The head of a small wooden robot is a box that tips back on a hinge to open the mouth: 40° under power, 88° by hand. Needed here is the box's rear board, which carries the hinge.

Heights are from the top edge of the body's back board, sideways sizes from the middle.
- Body's back board: 63 mm wide, 2.5 mm thick, directly below and in the same plane. The two must not collide at any angle.
- Hinge pin: 0.15 mm up and 0.25 mm behind the boards. Knuckle 22 mm long, 2.4 mm across. Leaf holes 8 mm each side, 5 mm above the pin.
- Head sides: 2.5 mm thick, centred 28.25 mm each side, with split tabs 8 mm high and 2.3 mm long at height 21.5, for 2.3 mm screws with 5 mm heads.
- Head top: underside at height 43, with a central slot 12.2 x 2.7 mm.
- The head weighs about 0.2 N; a finger may push it with 2 N.
- Stop at 88°: a link on the head's left side, 31.5 mm from the middle, which then pulls on a line about 10 mm from the hinge pin.
- Volume: 20,000 a year.

The hinge decides the lower edge. The board starts 0.3 mm above the body's board, and because the pin lies behind both, that edge swings up and away as the head tips back. A notch 24 mm long and 1.2 mm deep clears the 22 mm knuckle, which reaches about 1 mm into the board's thickness.

The board is laser-cut from 2.5 mm plywood, 63 mm wide to line up with the body. Two 1.8 mm pilots, 8 mm each side and 5.15 mm up, take the leaf's screws. A 2.3 mm screw through this thickness holds an estimated 40 N. The finger loads it far more than the head's 0.2 N does: 2 N on the top of the fully open head, 45 mm from the pin, makes 2 x 45 / 10 = 9 N in the link. The link pulls 31.5 mm off the middle, so 31.5 + 8 mm from the farther screw, and the two screws are 16 mm apart. The nearer one therefore takes about 9 x (31.5 + 8) / 16 = 22 N, a little over half of what it holds.

Slots of 8.2 x 2.7 mm at height 21.5 take the sides' tabs, whose 2.3 mm length lets the screw heads clamp the board. A plain 12 mm tab on the upper edge locates the head top. It has no split, because no screw enters there.

The model, in CadQuery:

```python
"""Head back."""

import cadquery as cq

PLY = 2.5
SLOT_PLAY = 0.2
TAB_OUT = PLY - 0.2  # a tab ends below the face, so that the screw's head clamps the slotted board
LONG_TAB = 12
SHORT_TAB = 8
PILOT_D = 1.8
CORNER_R, LEAD_IN = 1.5, 0.3
BODY_W = 63
OUTER_X = 29.5  # outer faces of the side boards
SIDE_X = OUTER_X - PLY / 2
HEAD_H = 43
HEAD_TAB_V = HEAD_H / 2
BACK_GAP = 0.3  # the seam between the two back boards
HINGE_HOLE_X, HINGE_HOLE_OUT = 8, 5
HINGE_NOTCH_W, HINGE_NOTCH_DEPTH = 24, 1.2

back = (
    cq.Workplane("XY")
    .moveTo(0, BACK_GAP)
    .rect(BODY_W, HEAD_H - BACK_GAP, centered=(True, False))
    .extrude(PLY)
    .edges("|Z")
    .fillet(CORNER_R)
)

# tab
back = back.union(
    cq.Workplane("XY")
    .polyline([
        (-LONG_TAB / 2, HEAD_H),
        (LONG_TAB / 2, HEAD_H),
        (LONG_TAB / 2, HEAD_H + TAB_OUT - LEAD_IN),
        (LONG_TAB / 2 - LEAD_IN, HEAD_H + TAB_OUT),  # lead-in
        (LEAD_IN - LONG_TAB / 2, HEAD_H + TAB_OUT),
        (-LONG_TAB / 2, HEAD_H + TAB_OUT - LEAD_IN),
    ])
    .close()
    .extrude(PLY)
)

# hinge notch with slanted ends; its width is that of its floor
back = back.cut(
    cq.Workplane("XY")
    .polyline([
        (-HINGE_NOTCH_W / 2 - HINGE_NOTCH_DEPTH, BACK_GAP),
        (HINGE_NOTCH_W / 2 + HINGE_NOTCH_DEPTH, BACK_GAP),
        (HINGE_NOTCH_W / 2, BACK_GAP + HINGE_NOTCH_DEPTH),
        (-HINGE_NOTCH_W / 2, BACK_GAP + HINGE_NOTCH_DEPTH),
    ])
    .close()
    .extrude(PLY)
)

# slots for the tabs of the side boards
back = back.cut(
    cq.Workplane("XY")
    .pushPoints([(-SIDE_X, HEAD_TAB_V), (SIDE_X, HEAD_TAB_V)])
    .rect(PLY + SLOT_PLAY, SHORT_TAB + SLOT_PLAY)
    .extrude(PLY)
)

# hinge holes
back = back.cut(
    cq.Workplane("XY")
    .pushPoints([(x, BACK_GAP / 2 + HINGE_HOLE_OUT) for x in (-HINGE_HOLE_X, HINGE_HOLE_X)])
    .circle(PILOT_D / 2)
    .extrude(PLY)
)

result = back
```
